A powered door on a serving robot is a curved plastic leaf held by a rail at each end. This rail is the right door's lower one and, turned over, the left door's upper one. Zero is the hinge axis at the rail's underside; x outboard, y rearwards.
- Leaf: 3 mm thick. Its middle line runs along y −66.35 from x −200.5, round a 78.35 mm corner, then along x 12.35 to y 13.5. It floats in elastic adhesive.
- Shaft: 8 mm, turned through a 3 mm cross pin.
- Bearing's inner ring: 10.6 mm outside, 3 mm below the rail.
- Open stop: 16 mm rubber sleeve, centre 25 mm from the axis at 208.9 degrees from x, met at 105 degrees of opening with 41 N.
- Lock bolt: 5 mm, at (−161, −58), entering the upper rail.
- Height available: 20 mm.
- 3,000 a year.

One piece has to hold a curved leaf, a shaft, a stop and a lock. Machined, that is a lot of milling; die-cast in A380 it comes in one shot, and 3,000 a year with a mirrored partner justifies the dies.

The rail is 8 mm wide and 20 high. Its groove is 11 mm deep and at least 0.8 mm wider than the leaf, which leaves room for the adhesive, nearly all of it on the leaf's inner side. The underside is cored as well, down to a 3 mm web, so the rail's walls stay even and shrink alike. The horn's root stays solid, about 8 mm thick, and may hold pores; the stop bends it with only about 5 MPa, so they do no harm. Faces have 1 to 2 degrees of draft.

The 14 mm hub is reamed to 8 mm and cross-drilled at mid height. A 3 mm boss under it, 10.6 mm across, stands on the bearing's inner ring only. A horn runs 28 mm back from the axis with its face offset by 2 mm, which brings it flat against the sleeve at 105 degrees. The lock eye is 6.5 mm, so the bolt finds it with 0.75 mm to spare all round.

CAD program (build123d, mm):

```python
"""Door rail A. Lower rail of the right door and upper rail of the left."""

import math
from build123d import *

WALL = 3
CHAMFER = 0.5  # at the mouth of the shaft's bore
CABIN_HALF, CABIN_R = 220, 82  # half the cabin's width, and the outer radius of the door's corner
HINGE = (204, -226)
DOOR_Z, DOOR_FRONT, DOOR_GAP, DOOR_HEEL = (332, 1089), -296, 2, -210
RAIL, RAIL_FLOOR, RAIL_HUB = (8, 20), 9, 14
HORN = (2, 5, 28)
LEAF = 3
LEAF_PLAY = 0.4
LOCK_AT = (43, -284)
LOCK_EYE = (11, 6.5)
FLOOR_Z = 321
FLOOR_PLATE = 3
SHAFT_D = 8
PIN_HOLE = 3
BEARING = (8, 16, 5)
SIDES = (1, -1)
CUT = dict(mode=Mode.SUBTRACT)


def rounded(u0, u1, v0, v1, r0=0, r1=None):
    """A rectangle with radius r0 at its two corners on v0 and r1 at those on v1."""
    r1 = r0 if r1 is None else r1
    return [(u1, v0, r0), (u1, v1, r1), (u0, v1, r1), (u0, v0, r0)]


def outline(corners, inset=0.0, closed=True):
    """The wire through the corners, each side moved inward by inset."""
    points = [Vector(*c[:2]) for c in corners]
    hand = math.copysign(1, sum(a.cross(b).Z for a, b in zip(points, points[1:] + points[:1])))
    runs = []
    for k, (point, corner) in enumerate(zip(points, corners)):
        a, b = (point - points[k - 1]).normalized(), (points[(k + 1) % len(points)] - point).normalized()
        turn = math.atan2(a.cross(b).Z, a.dot(b))
        point += Vector(-a.Y - b.Y, a.X + b.X) * (hand * inset / (1 + a.dot(b)))
        radius = max(corner[2] - inset * hand * math.copysign(1, turn), 0) if corner[2:] and corner[2] else 0
        reach = radius * math.tan(abs(turn) / 2)
        runs.append((point - a * reach, point + (b - a).normalized() * (radius / math.cos(turn / 2) - radius) if radius else None, point + b * reach))
    edges = []
    for k, (start, middle, end) in enumerate(runs):
        if middle is not None:
            edges.append(Edge.make_three_point_arc(start, middle, end))
        if (closed or k < len(runs) - 1) and (runs[(k + 1) % len(runs)][0] - end).length > 1e-6:
            edges.append(Edge.make_line(end, runs[(k + 1) % len(runs)][0]))
    return Wire(edges)


def prism(corners, start, end, inset=0.0, draft=0.0, on=Plane.XY):
    """The outline carried along the normal of a plane; with draft (degrees) it narrows toward the end."""
    first = on.offset(start) * outline(corners, inset)
    if not draft:
        return Solid.extrude(Face(first), on.z_dir * (end - start))
    return Solid.make_loft([first, on.offset(end) * outline(corners, inset + abs(end - start) * math.tan(math.radians(draft)))], ruled=True)


def rod(d, start, end, draft=0.0):
    """A cylinder between two points; with draft it widens toward the end."""
    run = Vector(end) - Vector(start)
    axis = Plane(start, z_dir=run)
    return Solid.make_cone(d / 2, d / 2 + run.length * math.tan(math.radians(draft)), run.length, axis) if draft else Solid.make_cylinder(d / 2, run.length, axis)


def rods(d, places, z0, z1, draft=0.0):
    """Upright cylinders, for holes and bosses."""
    return [rod(d, (x, y, z0), (x, y, z1), draft) for x, y in places]


def lead_in(d, z):
    """The chamfer at the mouth of a bore on the z axis."""
    return rod(d - 2 * CHAMFER, (0, 0, z - 2 * CHAMFER), (0, 0, z), 45)


def strip(path, thickness, radius):
    """The outline of a bent sheet from the corners of its middle line and its inner bend radius."""
    points, faces = [Vector(*p) for p in path], ([], [])
    for k, point in enumerate(points):
        a = (point - points[k - 1] if k else points[1] - point).normalized()
        b = (points[k + 1] - point).normalized() if k < len(points) - 1 else a
        for side, face in zip(SIDES, faces):
            corner = point + Vector(-a.Y - b.Y, a.X + b.X) * (side * thickness / 2 / (1 + a.dot(b)))
            face.append((corner.X, corner.Y, 0 if a == b else radius + thickness * (side * a.cross(b).Z < 0)))
    return faces[0] + faces[1][::-1]


def cross_holes(d, places, y0, y1):
    """Holes along y at (x, z)."""
    return [rod(d, (x, y0, z), (x, y1, z)) for x, z in places]


FLOOR_TOP = FLOOR_Z + FLOOR_PLATE
BLOCK = BEARING[2]
RAIL_FRONT, RAIL_SIDE = DOOR_FRONT + RAIL[0] / 2 - HINGE[1], CABIN_HALF - RAIL[0] / 2 - HINGE[0]  # middle lines of rail and groove
RAIL_BOSS, LEAF_END = (10.6, DOOR_Z[0] - FLOOR_TOP - BLOCK), 2.5
LOCK_EYE_AT = [(LOCK_AT[0] - HINGE[0], LOCK_AT[1] - HINGE[1])]


def door_plan(thickness, short=0.0, shift=0.0):
    path = [(DOOR_GAP / 2 + short - HINGE[0], RAIL_FRONT - shift), (RAIL_SIDE + shift, RAIL_FRONT - shift), (RAIL_SIDE + shift, DOOR_HEEL - short - HINGE[1])]
    return strip(path, thickness, CABIN_R + shift - (RAIL[0] + thickness) / 2)


def rail_groove():
    """The leaf's groove, and the cores of the shaft's bore and the lock's eye."""
    cores = [rod(SHAFT_D - 1.5, (0, 0, -RAIL_BOSS[1]), (0, 0, RAIL[1]), 1), *rods(LOCK_EYE[1], LOCK_EYE_AT, 0, RAIL[1], 1)]
    return prism(door_plan(LEAF, LEAF_END), RAIL_FLOOR, RAIL[1], -LEAF_PLAY, -1) + cores


def rail_casting():
    face, tip, length = HORN
    with BuildPart() as rail:
        add(prism(door_plan(RAIL[0]), RAIL[1], 0, 0, 1.1))
        add(prism([(x, y, r) for y, x, r in rounded(-RAIL_HUB / 2, RAIL_HUB / 2, -RAIL_HUB / 2, RAIL_SIDE, RAIL_HUB / 2, 0)], RAIL[1], 0, 0, 1.1))
        add(prism([(face, 0), (RAIL_SIDE, 0), (RAIL_SIDE, DOOR_HEEL - HINGE[1] - 1), (face + tip, length, 2), (face, length, 2)], RAIL[1], 0, 0, 1.1))
        add(rod(RAIL_BOSS[0], (0, 0, -RAIL_BOSS[1]), (0, 0, 0), 2))
        add([prism(rounded(x - half, x + half, RAIL_FRONT, y + half, 0, half - 0.5), RAIL[1], 0, 0, 1.1) for x, y in LOCK_EYE_AT for half in [LOCK_EYE[0] / 2]])
        add([rail_groove(), prism(door_plan(LEAF - 0.6, LEAF_END + 0.5), RAIL_FLOOR - WALL, 0, 0, -2)], **CUT)  # cored from both sides
    return rail.part


with BuildPart() as rail:
    add(rail_casting())
    add([rod(SHAFT_D, (0, 0, -5), (0, 0, 25)), lead_in(SHAFT_D, RAIL[1]), *cross_holes(PIN_HOLE, [(0, RAIL[1] / 2)], -10, 10)], **CUT)

result = rail.part
```
